- A curtain of these lets grass pass under a mower but stops thrown stones. There are two rows, each about 520 mm wide.
- Each row is clamped under a steel strip, 20 mm high, by M6 bolts along its middle. The bolts come in pairs 60 mm apart, and the pairs repeat every 104 mm.
- Front row: the bolts lie 78 mm above the blade's underside, which the curtain must cover.
- Rear row: the bolts lie 105 mm above the ground, which the curtain mustn't drag on.
- Stones hit it, and tufts and stumps bend it all day in sun, frost and wet.
- Number a year: 5,000.

Separate flaps let a tuft lift one of them while its neighbours stay down. Each is 100 mm wide on the 104 mm pitch, so only 4 mm stays open between two.

One length serves both rows. The rubber reaches 88 mm below its bolts. In front that is 10 mm past the blade's underside, and at the rear it ends 17 mm above the ground. Above the bolts it goes up 10 mm, to the top of the clamping strip.

I choose 4 mm EPDM sheet, which bends freely and stands sun and frost. How well it stops stones must be shown by a throw test.

At 5,000 a year a simple cutting die pays, and it makes outline and holes in one stroke. The corners have a 4 mm radius, which suits the die's bent blade and gives a tear no sharp place to start. The two holes are 6.6 mm.

The part in build123d (millimetres):

```python
"""Flap."""

from build123d import *

CLEAR = {3: 3.4, 4: 4.5, 5: 5.5, 6: 6.6, 8: 9, 10: 11, 12: 13}  # clearance holes
RUBBER_CORNER = 4  # radius
FLAP_W = 100
FLAP_H = 98
FLAP_T = 4
FLAP_BOLT_GAP = 60
STRIP_H = 20

with BuildPart() as flap:
    with BuildSketch():
        with Locations((0, STRIP_H / 2)):
            RectangleRounded(FLAP_W, FLAP_H, RUBBER_CORNER, align=(Align.CENTER, Align.MAX))
        with GridLocations(FLAP_BOLT_GAP, 0, 2, 1):
            Circle(CLEAR[6] / 2, mode=Mode.SUBTRACT)
    extrude(amount=FLAP_T)

result = flap.part
```
